Background: in a robot's wrist, this part hangs the hand from the yaw motor. Datum: yaw axis z, pointing up, crossing the tool axis at z = 0; x forward, mm.

- Motor output: face at z = 37, 32 across. Six M3 threads on a 24 circle at 30°, 90° and so on from x; two 3 mm dowels, 3 proud, at (−6, ±10.4).
- Hand plate: a tongue 20 wide and 7 thick, front face x = −8, top edge z = 31.5, with M3 threads along x at y = ±6, z = 27.2.
- Room: round the yaw axis, a 39 hole from z = 29 to 32.5 and a 33.2 hole above that. The hand's drive turns below, its top at z = 23.
- Screws must be reachable from below and from the front.
- Loads: 6 N m peak about the yaw axis and 6 N m about the tool axis, both reversing; 1.3 N m from weight.
- Play here shows at the fingertips.
- 200 a year.

The tool axis's 6 N m passes through two screws only 12 mm apart, a couple of 500 N. Plastic would creep under that, so the hub is 6061 aluminium: turned from bar, then stepped and drilled on the mill.

It is 32 mm across, to match the output and turn 0.6 mm clear in its hole, and runs from z = 23.5 to 37. That leaves 0.5 mm above the hand's drive. At the rear a step is milled away to x = −8 and z = 31.5. The tongue lies flat against one face of it, and its top edge meets the other, which squares the hand.

Over the step there is no room for heads, so I use four of the six output threads. Their heads are sunk from below and leave 3.5 mm clamped. Two holes of 3.05 mm take the dowels and set the angle.

The cross screws enter from the front, with their heads sunk to x = 6. M3x20 screws pass 14 mm of hub and have 6 mm in the tongue.

The model, in build123d:

```python
"""Yaw hub. z runs up the yaw axis from the tool axis."""

import math
from types import SimpleNamespace
from build123d import *

CLEAR = {2: 2.4, 2.5: 2.9, 3: 3.4, 4: 4.5, 5: 5.5}
METAL_HEAD_BORE = 6
DOWEL_D = 3
DOWEL_DEPTH = 3.7
BELL_T = 1.5
PLANET_BUSH_WALL = 1
KEY_D = 2.5
KEY_LENGTH = 5
OUTPUT_GRIP = 0.025                      # inside the yaw motor: interference of its output bearings; the hub does not depend on it


def ring(radius, count, start=0):
    return [polar(radius, start + 360 * k / count) for k in range(count)]


def polar(radius, angle, about=(0, 0)):
    return about[0] + radius * math.cos(math.radians(angle)), about[1] + radius * math.sin(math.radians(angle))


def module_sizes(**given):
    m = SimpleNamespace(**given)
    m.r, m.front = m.d / 2, m.length - 1
    m.case_bore = m.d - 3.5
    m.motor_bore = m.case_bore - 0.3
    m.head_d = m.bearing_bore + 2
    m.gear_z1 = m.front - 1 - m.bearing_w
    m.gear_z0 = m.gear_z1 - m.gear_w
    m.spigot_z = m.gear_z0 - m.bearing_w
    m.carrier_z = m.spigot_z - 1
    m.bell_z = m.carrier_z - 0.5 - BELL_T
    m.post_z = m.bell_z - 1.2
    m.radial_z = (m.spigot_z + m.seam) / 2
    m.radial_angles = [360 / m.radial_screws * (k + 0.5) for k in range(m.radial_screws)]
    m.gear_bore = m.bearing_d - OUTPUT_GRIP
    m.keys, m.key_z = ring((m.gear_bore + KEY_D) / 2 - m.key_depth, 2), m.gear_z0 + KEY_LENGTH + 0.3
    m.annulus = m.sun + 2 * m.planet
    m.ratio = 1 + m.annulus / m.sun
    m.planet_bore = m.pin_d + 2 * PLANET_BUSH_WALL
    m.pins = ring((m.sun + m.planet) * m.module / 2, 3)
    m.posts = ring(m.post_circle / 2, 3, 60)
    m.output_holes = ring(m.output_pcd / 2, 6, 30)
    m.dowels = [polar(m.output_pcd / 2, a) for a in (60, -60)]
    m.front_holes = ring(m.front_pcd / 2, m.front_count, m.front_start)
    return m


SMALL = module_sizes(name="Small", d=46, length=44, seam=35, bearing_bore=30, bearing_d=37, bearing_w=4, gear_w=6, module=0.3, sun=12, planet=42,
                     pin_d=3, pin_length=14, shank_d=3, key_depth=1.25, post_circle=21.6, post_d=5.6, output_pcd=24, front_pcd=41.5, front_count=4, front_start=45,
                     radial_screws=8, stator_d=36, rotor_d=41.4, slots=18, poles=20, plug_x=27, rated=1.8, peak=6, rpm=430)
SHELF_Y = 38
YAW_HUB_D = 32
YAW_HUB_Y0 = 23.5
YAW_SEAT_Y = 33.5
TONGUE_Y = 31.5
CROSS_Y = 27.2
CROSS_Z = 6
CROSS_SEAT = 6
YAW_HUB_Y1 = SHELF_Y - 1
YAW_SCREWS = [polar(SMALL.output_pcd / 2, a) for a in (-90, -30, 30, 90)]
YAW_DOWELS = [(-x, y) for x, y in SMALL.dowels]
CROSS_SCREWS = [(CROSS_Z, CROSS_Y), (-CROSS_Z, CROSS_Y)]
ROLL_X = -8
ADD = Mode.ADD
CUT = Mode.SUBTRACT
ON_BASE = (Align.CENTER, Align.CENTER, Align.MIN)


def rods(points, d, z0, z1, mode=ADD, plane=Plane.XY):
    with Locations(*[plane.location * Pos(x, y, min(z0, z1)) for x, y in points]):
        Cylinder(d / 2, abs(z1 - z0), align=ON_BASE, mode=mode)


def bores(points, d, z0, z1, plane=Plane.XY):
    rods(points, d, z0, z1, CUT, plane)


def block(xs, ys, zs, mode=ADD, plane=Plane.XY):
    with Locations(plane.location * Pos(sum(xs) / 2, sum(ys) / 2, sum(zs) / 2)):
        Box(*(abs(b - a) for a, b in (xs, ys, zs)), mode=mode)


def outline(*points, corner=0):
    area = sum(a[0] * b[1] - b[0] * a[1] for a, b in zip(points, points[1:] + points[:1]))
    with BuildSketch() as sketch:
        Polygon(*(points if area > 0 else points[::-1]), align=None)
        if corner:
            fillet(sketch.vertices(), corner)
    return sketch.sketch


def contour(profile):
    """The closed (r, z) contour of a turned piece from its outside and inside; a third number breaks that corner."""
    corners, points = [*profile[0], *profile[1][::-1]], []
    for k, (r, z, *edge) in enumerate(corners):
        for other in (corners[k - 1], corners[(k + 1) % len(corners)]) if edge else ():
            share = edge[0] / math.dist((r, z), other[:2])
            points.append((r + (other[0] - r) * share, z + (other[1] - z) * share))
        points += [] if edge else [(r, z)]
    return points


def turned(outside, inside=None):
    inside = inside or [(0, outside[0][1]), (0, outside[-1][1])]
    revolve(outline(*contour((outside, inside))).moved(Plane.XZ.location), Axis.Z)


def yaw_hub_profile():
    return [(YAW_HUB_D / 2, YAW_HUB_Y0, 0.2), (YAW_HUB_D / 2, YAW_HUB_Y1, 0.3)], None


with BuildPart() as part:
    turned(*yaw_hub_profile())
    block((-YAW_HUB_D, ROLL_X), (-YAW_HUB_D, YAW_HUB_D), (YAW_HUB_Y0, TONGUE_Y), CUT)
    bores(YAW_SCREWS, CLEAR[3], YAW_HUB_Y0, YAW_HUB_Y1)
    bores(YAW_SCREWS, METAL_HEAD_BORE, YAW_HUB_Y0, YAW_SEAT_Y)
    bores(YAW_DOWELS, DOWEL_D + 0.05, YAW_HUB_Y1, YAW_HUB_Y1 - DOWEL_DEPTH)
    bores(CROSS_SCREWS, CLEAR[3], ROLL_X, YAW_HUB_D, Plane.YZ)
    bores(CROSS_SCREWS, METAL_HEAD_BORE, CROSS_SEAT, YAW_HUB_D, Plane.YZ)

result = part.part
```
